This piece holds one BT30 tool holder in a magazine and must close on it with no separate moving parts. Make 20,000 a year.

Datum: mounting face, midway between two M6 screws 41 mm apart; forward is towards the holder.

- Holder axis 75.2 mm forward. Flange 46 mm; 60° groove, 8 mm wide, 38 mm root, 13.6 mm from the gauge line. Stay 5 mm off that line. Entry from the front, 80 N at most.
- Two zinc pads, 10 mm deep, lie flush in the face. Each spans 11.7 mm inboard to 9.6 mm outboard of its screw, 5.3 mm behind to 19.3 mm ahead, with a buried rim.
- From below: 12 mm washers on the pads, and an anvil under each pin, 10 mm ahead of the screws.
- Hub: 137.5 mm radius, axis 145 mm behind.
- Room: 80 × 115 mm.

Loads: 30 N steady and 150 N occasional along the holder's axis; 200,000 openings, dry, among coolant and chips.

Repeated bending without grease, in coolant, points to acetal. Moulding it round the pads locks them in and forms the springs in the same shot.

The mould parts at mid-thickness, along the crest of the ridge that enters the groove, so the ridge needs no slides. At 16 mm thick, the face stays 13.6 − 8 = 5.6 mm from the gauge line.

A 2.6 mm curved gap frees a slim finger in each arm. The hook noses leave a 41.2 mm mouth, so each gives 2.4 mm as the flange passes. The finger tapers from about 4.2 to 2.9 mm to even out the strain. The seat's own ends run 11° past the holder's centre and catch it if the hooks relax.

Cells from below leave a 2.5 mm skin under the mounting face. Recesses 13.5 mm wide clear the washers, with their floors 0.2 mm above the pads' lower faces, so plastic never carries the clamp. A 9 mm opening under each pin admits the anvil. The rear edge is hollowed to a 140 mm radius, clear of the hub.

CAD program (build123d, mm):

```python
"""Fork body. z = 0 is the mounting face and +y is forward. y = 0 runs through the rear corners, 7.8 mm behind the brief's datum between the screws."""

from functools import cache
from math import cos, radians, sin, tan
from build123d import *

FLANGE_D, GROOVE_W, GROOVE_ANGLE, GROOVE_ROOT_D = 46, 8, 60, 38
SEAT_Y, SEAT_END_ANGLE = 83, 11  # the angle is about the seat's centre, from +x
SEAT_R = FLANGE_D / 2 + 0.05
CREST_R = GROOVE_ROOT_D / 2 + 0.8
RIDGE_W = GROOVE_W - 0.1
FLANK = tan(radians(GROOVE_ANGLE / 2))
THICK, DRAFT, EDGE_R, CORNER_R = 16, 1, 0.5, 1
PARTING, UNDERSIDE = Plane.XY.offset(-THICK / 2), Plane.XY.offset(-THICK)
REAR_X, REAR_R, REAR_BEVEL = 26, 140, 1  # the hollow rear clears a carousel's hub
HUB_Y = -((REAR_R**2 - REAR_X**2) ** 0.5)
HEEL, SIDE_ANGLE, SIDE_LENGTH = (30.4, 4), 4.5, 60
SHOULDER, TIP = (34.6, 94.5), (27.7, 103.5)
SLOT_Y, SLOT_R, SLOT_ANGLE = 40.5, 7, 7  # central slot
POCKET_Y, POCKET_W, POCKET_L, POCKET_DEPTH, POCKET_R = 17, 13.5, 17, 9, 1.5
ARM_HOLE, ARM_HOLE_D = (25, 55.5), 4  # right through
GAP_CENTRE, GAP_R, GAP_W, GAP_KNEE_R = (-30, 82), 60, 2.6, 2
GAP_ROOT_ANGLE, GAP_EYE_ANGLE, GAP_KNEE_ANGLE = -12, -9.7, 3.7
NOSE, NOSE_R, THROAT_X, LIP = (20.3, 89.8), 2, 25, (21.8, 102.9)
HOOK_RIDGE_W, HOOK_RIDGE_H, HOOK_RIDGE_R = GROOVE_W - 0.2, 3.7, 3.5  # guides in the groove without wedging
PITCH = 41
SCREW_Y = 7.8
PIN_AHEAD = 10
SCREWS = [(side * PITCH / 2, SCREW_Y) for side in (1, -1)]
RECESS_W = 13.5  # room for a screw's head and washer
SEAT_PROUD = 0.2  # the zinc stands proud of the recess's floor, so that the washer bears on metal only
ANVIL_D = 9  # opening under each pin, for the press's anvil or a drift
WALL, RIB = 2.5, 2
CORE_FROM_X, CORE_FROM_Y, CORE_TO_Y = 7.5, 29.5, 64  # the cross wall at the end backs the outer finger's root
RELIEF_W, RELIEF_FROM_Y, RELIEF_TO_Y, RELIEF_DEPTH = 58, 6, 27, 4  # under the base
SEAT_WALL, SEAT_CORE_W, SEAT_CORE_TO_Y = 2, 2.8, 84.5  # the cell runs on round the seat, into the inner finger
WEB_CORES = [(5.9, 17, 2.4), (29.8, 11, 2.6)]  # behind and ahead of the pocket: y, length, width
SPRUE, SPRUE_D = (0, 14.5), 4  # its stub stands under the pocket
HOOK_CORE = [(22.3, 92), (32.7, 90), (32.4, 93.7), (26.7, 101.2), (23.2, 100.9)]
INSERT_H, CORE_DRAFT = 10, 2.5  # reaches down to the screw's washer, so that it clamps through metal
INSERT_PARTING = Plane.XY.offset(-INSERT_H / 2)
PAD_CORNERS = [(-10.2, -4.1, 1.5), (3.2, -5.3, 0.5), (8.8, -0.7, 1), (9.6, 8.7, 1), (6.8, 10, 2), (6.8, 17.3, 2.5), (-10.2, 17.3, 2.5)]  # x, y, radius
NOTCH_W, NOTCH_OFFSET, NOTCHES = 2.8, 5.7, [(-150, -90), (-30, -50)]  # bearing from the screw, way it opens
KEY_SLOT, KEY_SLOT_L, KEY_HOLE, KEY_W, KEY_DEPTH = (-7, 10), 11, (6, 5.5), 3, 7  # cored from below and filled by the plastic
RIM_CORNER, RIM_W, RIM_L, RIM_H, RIM_R = (-11.7, -2), 20, 21.3, 4, 3  # buried rim at the front and sides, which the plastic grips


def polar(r, angle, centre=(0, SEAT_Y)):
    return Vector(centre) + Vector(r * cos(radians(angle)), r * sin(radians(angle)))


def drafted(profile, height, angle=DRAFT):
    """A prism along z on each face of a sketch, narrowing by the draft angle."""
    prisms = [(Solid.extrude(face, (0, 0, height)), Plane(face.center(), z_dir=(0, 0, height))) for face in profile.faces()]
    return [prism.draft(prism.faces().sort_by(Axis.Z)[1:-1], root, angle) for prism, root in prisms]


def rounded(profile, height, angle=DRAFT):
    """Drafted prisms with the edges of their narrow ends rounded."""
    return [prism.fillet(EDGE_R, prism.edges().group_by(Axis.Z)[-1 if height > 0 else 0]) for prism in drafted(profile, height, angle)]


@cache
def insert_blank(stock=0):
    """The right insert without its screw and pin holes, its mounting face raised by the stock."""
    with BuildSketch(INSERT_PARTING) as pad:
        Polygon(*[corner[:2] for corner in PAD_CORNERS], align=None)
        for x, y, radius in PAD_CORNERS:
            fillet(vertices().sort_by_distance((x, y, 0))[0], radius)
    with BuildSketch(INSERT_PARTING) as notches:
        for bearing, way in NOTCHES:
            with Locations(polar(NOTCH_W, way, polar(NOTCH_OFFSET, bearing, (0, 0)))):
                SlotCenterToCenter(2 * NOTCH_W, NOTCH_W, rotation=way)
    with BuildSketch(INSERT_PARTING) as rim, Locations(RIM_CORNER):
        RectangleRounded(RIM_W, RIM_L, RIM_R, align=Align.MIN)
    with BuildSketch(Plane.XY.offset(-INSERT_H)) as keys:
        with Locations(KEY_SLOT):
            SlotOverall(KEY_SLOT_L, KEY_W, rotation=90)
        with Locations(KEY_HOLE):
            Circle(KEY_W / 2)
    with BuildPart() as blank:
        add(rounded(rim.sketch, RIM_H / 2, CORE_DRAFT) + rounded(rim.sketch, -RIM_H / 2, CORE_DRAFT))
        add(drafted(pad.sketch, INSERT_H / 2 + stock) + drafted(pad.sketch, -INSERT_H / 2))
        # The notches end halfway down, which leaves the washer a full seat
        add(drafted(notches.sketch, INSERT_H, -DRAFT), mode=Mode.SUBTRACT)
        add(rounded(keys.sketch, KEY_DEPTH, CORE_DRAFT), mode=Mode.SUBTRACT)
    return blank.part


def fork_plan():
    """The fork's outline at the parting, where the seat runs along the ridge's crest."""
    rear = (0, HUB_Y + REAR_R)
    throat, eye = (THROAT_X, NOSE[1]), polar(GAP_R, GAP_EYE_ANGLE, GAP_CENTRE)
    knee_out, knee_in = polar(GAP_R + GAP_W, GAP_KNEE_ANGLE + 2, GAP_CENTRE), polar(GAP_R, GAP_KNEE_ANGLE, GAP_CENTRE)
    slot_side = polar(SLOT_R, -SLOT_ANGLE, (0, SLOT_Y))
    with BuildSketch() as plan:
        with BuildLine():
            RadiusArc(rear, (REAR_X, 0), REAR_R)
            Line((REAR_X, 0), HEEL)
            side = PolarLine(HEEL, SIDE_LENGTH, 90 - SIDE_ANGLE)
            TangentArc(side @ 1, SHOULDER, tangent=side % 1)
            Polyline(SHOULDER, TIP, LIP, NOSE, throat, knee_out)
            gap = RadiusArc(knee_out, polar(GAP_R + GAP_W, GAP_ROOT_ANGLE, GAP_CENTRE), GAP_R + GAP_W)
            TangentArc(gap @ 1, eye, tangent=gap % 1)
            RadiusArc(eye, knee_in, -GAP_R)
            Polyline(knee_in, polar(SEAT_R + 1, SEAT_END_ANGLE), (0, SEAT_Y), rear)
        make_face()
        for radius, corners in [(CORNER_R, [(REAR_X, 0), HEEL, SHOULDER, TIP, LIP]), (NOSE_R, [NOSE]),
                                (GAP_KNEE_R, [eye, knee_in]), (GAP_KNEE_R + GAP_W, [throat, knee_out])]:
            fillet([vertices().sort_by_distance(Vector(corner))[0] for corner in corners], radius)
        with Locations((0, SEAT_Y)):
            Circle(CREST_R, mode=Mode.SUBTRACT)
        with Locations((0, SLOT_Y)):
            Circle(SLOT_R, mode=Mode.SUBTRACT)
        Polygon((0, SLOT_Y), slot_side, polar(SEAT_Y - SLOT_Y, 90 - SLOT_ANGLE, slot_side), (0, SEAT_Y), align=None, mode=Mode.SUBTRACT)
        mirror(about=Plane.YZ)
    return plan.sketch


def hook_ridge():
    """The upper half of the ridge on the right hook; its root lies just inside the hook, and its nose follows the seated holder's groove."""
    crest = HOOK_RIDGE_W / 2 - HOOK_RIDGE_H * FLANK
    with BuildPart() as ridge:
        for height, reach, inset, nose_r in [(0, HOOK_RIDGE_H, 0.05, CORNER_R), (crest, HOOK_RIDGE_H - 0.05, 0.1, CORNER_R),
                                             (HOOK_RIDGE_W / 2 + 0.5 * FLANK, -0.5, 0.2, NOSE_R)]:
            with BuildSketch(PARTING.offset(height)):
                rear, front = NOSE[1] + inset, LIP[1] - inset
                Polygon((NOSE[0] - reach, rear), (TIP[0], rear), (TIP[0], front), (LIP[0] - reach, front), align=None)
                nose, lip = vertices().sort_by(Axis.X)[:2]
                fillet(nose, nose_r)
                fillet(vertices().sort_by_distance(lip)[0], HOOK_RIDGE_R)
        loft(ruled=True)
    return ridge.part


def underside_cells():
    """The cells in the arms, the inner fingers, the hooks and the base's cross walls"""
    side = polar(WALL, 180 - SIDE_ANGLE, HEEL)
    slot = polar(SLOT_R + WALL, -SLOT_ANGLE, (0, SLOT_Y))
    with BuildSketch(UNDERSIDE) as cells:
        Rectangle(SEAT_Y, CORE_TO_Y, align=Align.MIN)
        with Locations((0, SEAT_Y)):
            Circle(SEAT_R + SEAT_WALL + SEAT_CORE_W)
        Polygon(slot, (CORE_FROM_X, CORE_FROM_Y), side, polar(SEAT_Y, 90 - SIDE_ANGLE, side), polar(SEAT_Y, 90 - SLOT_ANGLE, slot),
                align=None, mode=Mode.INTERSECT)
        with Locations((0, CORE_FROM_Y)):
            Rectangle(SEAT_Y, SEAT_CORE_TO_Y - CORE_FROM_Y, align=Align.MIN, mode=Mode.INTERSECT)
        for centre, radius in [((0, SEAT_Y), SEAT_R + SEAT_WALL), (ARM_HOLE, ARM_HOLE_D / 2 + RIB)]:
            with Locations(centre):
                Circle(radius, mode=Mode.SUBTRACT)
        with Locations((0, ARM_HOLE[1])):
            Rectangle(SEAT_Y, RIB, mode=Mode.SUBTRACT)
        Polygon(*HOOK_CORE, align=None)
        fillet(vertices(), CORNER_R)
        mirror(about=Plane.YZ)
        for y, length, width in WEB_CORES:
            with Locations((0, y)):
                SlotOverall(length, width)
    return cells.sketch


@cache
def fork_solid():
    """The body with the inserts' room still filled."""
    plan, ridge, cells = fork_plan(), hook_ridge(), underside_cells()
    with BuildSketch() as holes, Locations(ARM_HOLE, (-ARM_HOLE[0], ARM_HOLE[1])):
        Circle(ARM_HOLE_D / 2)
    with BuildSketch() as pocket, Locations((0, POCKET_Y)):
        RectangleRounded(POCKET_W, POCKET_L, POCKET_R)
    with BuildSketch(UNDERSIDE) as recesses:
        with Locations((PITCH / 2, 0)):
            SlotCenterToCenter(2 * SCREW_Y, RECESS_W, rotation=90)
        with Locations((PITCH / 2, SCREW_Y + PIN_AHEAD)):
            Circle(ANVIL_D / 2)
        mirror(about=Plane.YZ)
    with BuildSketch(UNDERSIDE) as relief:
        with Locations((0, RELIEF_FROM_Y)):
            RectangleRounded(RELIEF_W, RELIEF_TO_Y - RELIEF_FROM_Y, POCKET_R, align=(Align.CENTER, Align.MIN))
        with Locations(SPRUE):
            Circle(SPRUE_D / 2, mode=Mode.SUBTRACT)
    past = SEAT_END_ANGLE + 4  # the seat runs out in the gaps
    with BuildPart() as fork:
        # Upper half: plate, seat down to the ridge, holes, rounded edges, the hooks' ridges
        add(drafted(PARTING * plan, THICK / 2))
        with BuildSketch(Plane((0, SEAT_Y, -THICK / 2), polar(1, 180 - past, (0, 0)), polar(1, 90 - past, (0, 0)))):
            lean = (THICK - RIDGE_W) / 2 * tan(radians(DRAFT))
            Polygon((CREST_R, RIDGE_W / 2 - (SEAT_R - CREST_R) * FLANK), (SEAT_R, RIDGE_W / 2), (SEAT_R + lean, THICK / 2), (CREST_R, THICK / 2), align=None)
        revolve(axis=Axis((0, SEAT_Y, 0), (0, 0, 1)), revolution_arc=180 + 2 * past, mode=Mode.SUBTRACT)
        add(drafted(holes.sketch, -THICK / 2), mode=Mode.SUBTRACT)
        fillet(faces().sort_by(Axis.Z)[-1].outer_wire().edges(), EDGE_R)
        add([ridge, ridge.mirror(Plane.YZ)])
        mirror(about=PARTING)
        # Pocket between the inserts
        add(rounded(pocket.sketch, -POCKET_DEPTH), mode=Mode.SUBTRACT)
        fillet(faces().sort_by(Axis.Z)[-1].inner_wires().sort_by(Axis.Y)[0].edges(), EDGE_R)
        # Underside: recesses for the screws' heads, and the bevel between them with its corners rounded
        add(drafted(recesses.sketch, THICK - INSERT_H + SEAT_PROUD), mode=Mode.SUBTRACT)
        with Locations((0, HUB_Y, -THICK)):
            Cone(REAR_R + REAR_BEVEL, REAR_R, THICK - INSERT_H, rotation=(0, 0, -90), align=(Align.CENTER, Align.CENTER, Align.MIN), mode=Mode.SUBTRACT)
        fillet(edges(Select.LAST).filter_by(GeomType.HYPERBOLA), CORNER_R)
        # Cores under the arms and the base
        add(rounded(cells, THICK - WALL) + rounded(relief.sketch, RELIEF_DEPTH), mode=Mode.SUBTRACT)
    return fork.part


solid, room = fork_solid(), Pos(SCREWS[0]) * insert_blank()
with BuildPart() as body:
    add(solid)
    add([room, room.mirror(Plane.YZ)], mode=Mode.SUBTRACT)

result = body.part
```
